- Hinged top of a lathe steady rest; it holds the upper jaw and opens at least 90 degrees, then must stay open unaided.
- Datum: the work's axis, X across, Z up. Work is up to 76.2 mm across.
- Hinge: pin 9.52 at (54, 7), in a fork 12 wide. The cheeks have a 14 mm radius; the fork's floor passes 14.9 mm from the pin.
- Jaw sleeve, straight up: press diameter 23.04 from Z 39.5 to 69.5, then a flange 25 × 2. The knob stops at Z 75.
- At Z 57: 5 mm retaining pin from the front, M8 thumb screw from the back.
- Latch: lower pad at Z -1.5. An M8 bolt stands at X -86, threaded from Z 11.5 to 27.5, and swings out left. Its nut, 6.8 high, pulls 3 kN, at worst 16.
- Jaw thrust: 500 N upward.
- Oily chips; 1,000 needed yearly.

An arch with a boss, a lug and a tongue is a natural sand casting, in GJL-300 for stiffness. It parts on the mid-plane with 2 degrees of draft.

The arch is 135 mm across and 26 mm thick round a 79 mm opening, which leaves 28 mm of iron beside the work. Large blends carry the 36 mm boss into it.

The tongue is cast with 2 mm of stock on each flank and milled to 11.9 mm, for 0.1 mm of play in the fork. Its 14 mm radius clears the fork's floor by 0.9 mm. The shoulder above it lies 14.5 mm from the pin, so it passes the cheeks, then lands on the fork at 127.5 degrees. The top's weight is past upright by then and holds it open.

The latch slot is 8.5 mm wide and open at the end, so the bolt swings out once the nut is slack. The nut's seat at Z 18 leaves 2.7 mm of bolt above the nut.

The part in CadQuery (millimetres):

```python
"""Upper frame."""

from math import cos, degrees, hypot, radians, sin, tan
import cadquery as cq

DRAFT, STOCK = 2, 2  # of the castings
FRAME_T = 26
OPENING_D = 79
ARCH_D = 135
OPENING_EDGE = 5.5
ARCH_EDGE = 10
LUG_EDGE = 2.5
END_EDGE = 1.5
BOSS_D, BOSS_FACE, FACING_D, SEAT_D = 36, 75, 46, 23
RECESS_D = 25.5  # in the boss's face, for the sleeve's flange
ARCH_BLEND = 15
LUG_BLEND = 3.5
PIN_R = 57  # from the work's axis to the sleeve's retaining pin in front and the thumb screw behind
PAD_D, PAD_FACE, PAD_BLEND = 18, 26, 3  # pad of the thumb screw
HINGE = (54, 7)
HINGE_D = 9.5
KNUCKLE_R = 14
TONGUE_ARC = (-155, 25)
SHOULDER, SHOULDER_ANGLE = 14.5, 23
TONGUE_T = 11.9
LATCH_X = -86
JOINT_Z = -1.5
UPPER_LUG_END = -94.5
UPPER_LUG_TOP = 18
UPPER_GAP = ((-67, -1), (-72, JOINT_Z - STOCK))
LUG_SLOPE, NUT_SEAT_END = ((-54, 2), (-74, UPPER_LUG_TOP + STOCK)), -70
UPPER_LUG_T, SLOT_W = 25, 8.5
DOWEL_D = 5  # of the sleeve's retaining pin
SLEEVE_RELIEF_W = 3.5
FLANGE_L = 2
LOCK_D = 8
RECESS_DEPTH = FLANGE_L + SLEEVE_RELIEF_W


def hinge_point(radius, angle):
    return (HINGE[0] + radius * cos(radians(angle)), HINGE[1] + radius * sin(radians(angle)))


def drafted_disc(diameter, depth, angle, z=0):
    """A round block from the parting toward the front: it narrows as metal, or widens as a hollow."""
    r = diameter / 2
    return (
        cq.Workplane("XY", origin=(0, 0, z))
        .polyline([(0, 0), (r, 0), (r - depth * tan(radians(angle)), -depth), (0, -depth)])
        .close()
        .revolve(360, (0, 0, 0), (0, 1, 0))
    )


def creases(half, where):
    """The sharp edges of a front half, off the parting, whose middles lie at the given place."""
    found = []
    for edge in half.edges().vals():
        middle = edge.positionAt(0.5)
        if middle.y < -0.1 and where(middle):
            normals = [f.normalAt(middle) for f in half.faces().vals() if any(edge.isSame(e) for e in f.Edges())]
            if degrees(normals[0].getAngle(normals[-1])) > 3:
                found.append(edge)
    return half.newObject(found)


def boss_root(side):
    """The place where one side of the jaw boss meets the frame."""

    def where(p):
        return abs(hypot(p.x, p.y) - BOSS_D / 2) < 0.01 and p.x * side > 0 and 0 < p.z < BOSS_FACE + 10 and not in_opening(p)

    return where


def in_opening(point):
    return hypot(point.x, point.z) < OPENING_D / 2 + 1


def above_joint():
    """The room that the arch, the hinge knuckle and the latch lug may fill; the last two narrow toward the front."""
    start, end = TONGUE_ARC
    knuckle = (
        cq.Workplane("XZ")
        .moveTo(*hinge_point(KNUCKLE_R, start))
        .threePointArc(hinge_point(KNUCKLE_R, (start + end) / 2), hinge_point(KNUCKLE_R, end))
        .line(20 * cos(radians(end + 90)), 20 * sin(radians(end + 90)))
        .lineTo(
            hinge_point(KNUCKLE_R, start)[0] + 20 * cos(radians(end + 90)),
            hinge_point(KNUCKLE_R, start)[1] + 20 * sin(radians(end + 90)),
        )
        .close()
        .extrude(FRAME_T, taper=DRAFT)
    )
    gap, pad = UPPER_GAP
    outline = (
        cq.Sketch()
        .polygon([(-ARCH_D, pad[1]), pad, gap, (-20, gap[1]), (-20, 40), (-ARCH_D, 40), (-ARCH_D, pad[1])])
        .vertices(cq.selectors.BoxSelector((pad[0] - 1, pad[1] - 1, -1), (gap[0] + 1, gap[1] + 1, 1)))
        .fillet(LUG_EDGE)
    )
    latch = cq.Workplane("XZ").placeSketch(outline).extrude(FRAME_T, taper=DRAFT)
    arch = cq.Workplane("XY", origin=(-ARCH_D, -FRAME_T, 12)).box(2 * ARCH_D, FRAME_T, ARCH_D, centered=False)
    return arch.union(knuckle).union(latch)


def upper_casting():
    """The casting, save that the boss's end and the tongue's flanks are left full here; as cast, both carry only STOCK."""
    plate = drafted_disc(ARCH_D, FRAME_T / 2, DRAFT).faces("<Y").edges().fillet(ARCH_EDGE)
    top = UPPER_LUG_TOP + STOCK
    outline = (
        cq.Sketch()
        .polygon([
            (UPPER_LUG_END, -top), (-OPENING_D / 2, -top), *LUG_SLOPE, (UPPER_LUG_END, top), (UPPER_LUG_END, -top),
        ])
        .vertices()
        .fillet(LUG_EDGE + 1)
    )
    lug = (
        cq.Workplane("XZ")
        .placeSketch(outline)
        .extrude(UPPER_LUG_T / 2, taper=DRAFT)
        .faces("<Y")
        .edges()
        .fillet(LUG_EDGE)
    )
    plate = plate.union(lug)
    plate = creases(plate, lambda p: True).fillet(LUG_BLEND)

    # the jaw boss, left long, and the opening
    boss = (
        cq.Workplane("XY", origin=(0, 0, OPENING_D / 3))
        .moveTo(-BOSS_D / 2, 0)
        .threePointArc((0, -BOSS_D / 2), (BOSS_D / 2, 0))
        .close()
        .extrude(BOSS_FACE)
    )
    half = plate.union(boss).cut(drafted_disc(OPENING_D, FRAME_T, -DRAFT))
    for side in (-1, 1):
        half = creases(half, boss_root(side)).fillet(ARCH_BLEND)
    half = creases(half, in_opening).fillet(OPENING_EDGE)

    half = half.intersect(above_joint())
    half = creases(half, lambda p: p.x < 0 and p.z < JOINT_Z + STOCK).fillet(END_EDGE)

    # the back half is the front one with a pad on the boss
    back = half.union(drafted_disc(PAD_D, PAD_FACE + STOCK, DRAFT, PIN_R))
    back = creases(back, lambda p: hypot(p.x, p.z - PIN_R) < PAD_D / 2 and p.y > -PAD_FACE).fillet(PAD_BLEND)
    return back.mirror("XZ").union(half)


def jaw_seat():
    """What is machined from a boss: its face, the sleeve's seat and recess, the pin hole, and the pad with its M8 hole."""
    face = cq.Workplane("XY", origin=(0, 0, BOSS_FACE))
    pin = cq.Workplane("XZ", origin=(0, 0, PIN_R))
    return (
        face.circle(FACING_D / 2).extrude(BOSS_D)
        .union(face.circle(SEAT_D / 2).extrude(-(BOSS_FACE - OPENING_D / 3), combine=False))
        .union(face.circle(RECESS_D / 2).extrude(-RECESS_DEPTH, combine=False))
        .union(pin.circle(DOWEL_D / 2).extrude(BOSS_D, combine=False))
        .union(pin.circle(LOCK_D / 2).extrude(-BOSS_D, combine=False))
        .union(cq.Workplane("XZ", origin=(0, PAD_FACE, PIN_R)).circle(PAD_D).extrude(-2 * STOCK))
    )


def shoulder_plane():
    """On the upper frame's shoulder over the hinge pin, with Z toward the tongue."""
    x, z = hinge_point(SHOULDER, SHOULDER_ANGLE + 90)
    away_x, away_z = cos(radians(SHOULDER_ANGLE + 90)), sin(radians(SHOULDER_ANGLE + 90))
    return cq.Plane(origin=(x, 0, z), xDir=(away_z, 0, -away_x), normal=(-away_x, 0, -away_z))


faces_and_pin = (
    cq.Workplane("XZ")
    .moveTo(-ARCH_D / 2, JOINT_Z - STOCK)  # latch pad
    .rect(ARCH_D, 2 * STOCK)
    .moveTo(NUT_SEAT_END - ARCH_D / 2, UPPER_LUG_TOP + STOCK)  # seat of the nut
    .rect(ARCH_D, 2 * STOCK)
    .moveTo(*HINGE)
    .circle(HINGE_D / 2)
    .extrude(FRAME_T, both=True)
)

# slot for the swing bolt
slot = (
    cq.Workplane("XY")
    .center(UPPER_LUG_END, 0)
    .slot2D(2 * (LATCH_X - UPPER_LUG_END) + SLOT_W, SLOT_W)
    .extrude(UPPER_LUG_TOP + STOCK, both=True)
)

# flanks of the tongue
flank_w = FRAME_T - TONGUE_T / 2
flank_y = (FRAME_T + TONGUE_T / 2) / 2
flanks = (
    cq.Workplane(shoulder_plane())
    .pushPoints([(0, -flank_y), (0, flank_y)])
    .rect(4 * KNUCKLE_R, flank_w)
    .extrude(3 * KNUCKLE_R)
)

result = upper_casting().cut(jaw_seat()).cut(faces_and_pin).cut(slot).cut(flanks)
```
